- What it does: it is the gripping surface on the palm side of a robot's longest finger, on the link next to the palm.
- Link: 48 mm between its pins, which are the datum line. Between the joints it is a flat bar 13.6 mm wide, whose palm face lies 2 mm below that line.
- Joints: round ears, 6 mm in radius at the near pin and 5 mm at the far one.
- Cords: they run along the middle of the bar's palm face, in a band 9 mm wide, up to 4 mm below the line at the near pin and 5 mm at the far one. One is tied in a hole 10 mm from the near pin and must stay reachable; it comes round a barrel 5.5 mm in radius at the near pin, and swings out toward the palm as the near joint closes. Another is tied on the next link, 10 mm beyond the far pin, and swings out in the same way as that joint closes. Each is 0.6 mm thick, with a lasting pull of about 100 N.
- A hard cover on the back meets the part 2 mm below the line.
- The next link's pad slopes back 50° from its pin, and that joint closes to 100°. The near joint closes to 90°, onto the palm's soft silicone skin, whose edge lies 5.5 mm short of the near pin and reaches 10.3 mm below the line.
- Load: 20 N from a bag's handle.
- 200 a year.

Grip and a folding finger call for a soft part, so it is silicone, pressed in a two-part mould. The mould parts at the flat seam with the cover, and all hollows open toward it.

The pad reaches 8.5 mm below the pin line at most, which puts up to 6.5 mm of silicone under the bar. A channel 9.2 mm wide takes the cords while the finger is straight. It leaves a strip of 2.2 mm on each side of the bar for bonding, and about 3 to 4 mm of silicone under the cords.

Both ends slope so that the finger can close. The far end leans back 46°. With the next pad's 50° the faces meet at 96°, and the last 4° squeeze the silicone. The near end leans 50°. It meets the palm's edge at 78°, and the last 12° squeeze the two soft parts by about 2.4 mm. About 30 mm of full-depth surface remains between the two ends.

Round hollows clear the joints' ears by 0.3 mm. A slot 1.8 mm wide, from the near end to 12.5 mm, opens over the tied cord. A second slot, 3.5 mm wide and from 38 mm to the far end, is for the next link's cord.

Both cords swing out when the finger closes. A first slot that began at 8 mm would leave a lip of silicone from about 5 to 8 mm across the path of the tied cord, so it runs out through the near end. With the far joint at 100°, the next link's cord, left to itself, would run straight at 8.8 mm below the line at 39 mm, but the channel is only 5 mm deep there and the pad itself about 8.2 mm, so the cord would cut right through the silicone. No slot of this size cures that alone. The link's designer is therefore asked for an eye of 1 mm spring steel wire at 40 mm, fixed through the bar, that holds this cord within 5 mm of the line. The wire is to be polished, as the cord turns about 50° over it. The eye may be 3 mm wide and reach 6 mm below the line; the second slot then clears it by about 0.2 mm. The pad must not go on a link without the eye.

The part in CadQuery (millimetres):

```python
"""Long finger base pad."""

import math
import cadquery as cq

RING_POINTS = 24


def oval(z, x0, xm, x1, y0, ym, y1, n):
    """Points round a superellipse whose four quarters meet on x = xm and y = ym, evenly spaced."""
    points = []
    for k in range(RING_POINTS):
        turn = 2 * math.pi * (k + 0.5) / RING_POINTS + math.pi * 0.75
        c, s = math.cos(turn), math.sin(turn)
        r = (abs(c) ** n + abs(s) ** n) ** (-1 / n)
        points.append(cq.Vector(xm + r * c * (x1 - xm if c > 0 else xm - x0), ym + r * s * (y1 - ym if s > 0 else ym - y0), z))
    return points


def hermite(a, b, p, q, t):
    return a * ((1 + 2 * t) * (1 - t) ** 2) + p * (t * (1 - t) ** 2) + b * (t * t * (3 - 2 * t)) + q * (t * t * (t - 1))


def even(rows, count):
    """Rows at even steps, on curves that pass through the given ones and never overshoot them."""
    steps = [math.hypot(b[0] - a[0], max(abs(v - u) for u, v in zip(a[1:], b[1:])) * 0.7) for a, b in zip(rows, rows[1:])]
    rates = [[(v - u) / h for u, v in zip(a, b)] for a, b, h in zip(rows, rows[1:], steps)]
    slopes = [rates[0], *([2 * p * q / (p + q) if p * q > 0 else 0 for p, q in zip(a, b)] for a, b in zip(rates, rates[1:])), rates[-1]]
    out = []
    for i in range(count):
        s, k = i * sum(steps) / (count - 1), 0
        while k < len(steps) - 1 and s > steps[k]:
            s, k = s - steps[k], k + 1
        out.append([hermite(a, b, p * steps[k], q * steps[k], s / steps[k]) for a, b, p, q in zip(rows[k], rows[k + 1], slopes[k], slopes[k + 1])])
    return out


def closed_spline(points):
    return cq.Wire.assembleEdges([cq.Edge.makeSpline(points, periodic=True, parameters=list(range(len(points) + 1)))])


def polar(radius, angle, about=(0, 0)):
    return about[0] + radius * math.cos(math.radians(angle)), about[1] + radius * math.sin(math.radians(angle))


LARGE_EAR = 6
SMALL_EAR = 5
BONE_WIDTH = 13.6
BONE_HALF = 2
FORK_PLAY = 0.1
ANCHOR_AT = 10
PROFILE = cq.Plane((0, 0, 0), (0, 0, -1), (1, 0, 0))  # x runs down the link, y toward its back
PLAN = cq.Plane((0, 0, 0), (0, 0, -1), (0, -1, 0))  # x runs down the link, y across it
SKIN_PLAY, TENDON_WAY, TENDON_SLOT = 0.3, (9.2, 4.3, 5.3), (1.8, 4.5)  # the way: width, and depth at its two ends
EYE_AT, EYE_SLOT = 40, 3.5  # the link's wire eye for the next link's cord, and the width of the slot over it


def waist(radius):
    """Points along a barrel's underside and the hollow between it and the flat of its link."""
    y = -BONE_HALF - 2.2
    x = math.sqrt((radius + 2.25) ** 2 - y**2)
    out = math.degrees(math.atan2(y, x) - math.acos((radius + 2.2) / (radius + 2.25)))
    middle = (out - 90) / 2
    return [(0, -radius), polar(radius, middle), polar(radius, out), polar(-2.2, out, (x, y)), polar(-2.2, middle, (x, y)), (x, -BONE_HALF)]


length, slopes, seam = 48, (50, 46), -BONE_HALF
rows = [(-1, 8.2, -8.5, 0, 9), (length / 2, 8, -8.5, 0, 8.5), (length + 1, 8, -8, 0, 8)]
form = cq.Solid.makeLoft(
    [closed_spline(oval(-at, -half, 0, half, pad, widest, back, 2.5)) for at, half, pad, widest, back in even(rows[::-1], 2 * len(rows))]
)

near_slope, far_slope = (math.tan(math.radians(slope)) for slope in slopes)
part = (
    cq.Workplane(PROFILE)
    .polyline([(-seam * near_slope, seam), (12 * near_slope, -12), (length - 12 * far_slope, -12), (length + seam * far_slope, seam)])
    .close()
    .extrude(12, both=True)
    .intersect(cq.Workplane(obj=form))
)

# The hollows of the pad: for the joints' ears, the link and the tendons.
ears = (LARGE_EAR + SKIN_PLAY, SMALL_EAR + SKIN_PLAY)
for at, ear in zip((0, length), ears):
    part = part.cut(cq.Workplane(PROFILE).center(at, 0).circle(ear).extrude(20, both=True))

root = waist(ears[0])
end = [(length - x, y) for x, y in waist(ears[1])]
bone = (
    cq.Workplane(PROFILE)
    .lineTo(*root[0])
    .threePointArc(root[1], root[2])
    .lineTo(*root[3])
    .threePointArc(root[4], root[5])
    .lineTo(*end[5])
    .threePointArc(end[4], end[3])
    .lineTo(*end[2])
    .threePointArc(end[1], end[0])
    .lineTo(length, 0)
    .close()
    .extrude(BONE_WIDTH / 2 + FORK_PLAY, both=True)
)
part = part.cut(bone)

width, near, far = TENDON_WAY
tendons = (
    cq.Workplane(PROFILE)
    .polyline([(0, 0), (0, -near), (length, FORK_PLAY - far), (length, 0)])
    .close()
    .extrude(width / 2, both=True)
)
part = part.cut(tendons)

# Both slots run out through the pad's ends, so that the cords can swing out.
wide, long = TENDON_SLOT
for start, stop, width in ((0, ANCHOR_AT - 2 + long, wide), (EYE_AT - 2, length, EYE_SLOT)):
    part = part.cut(cq.Workplane(PLAN).center((start + stop) / 2, 0).slot2D(stop - start, width).extrude(12))

result = part
```
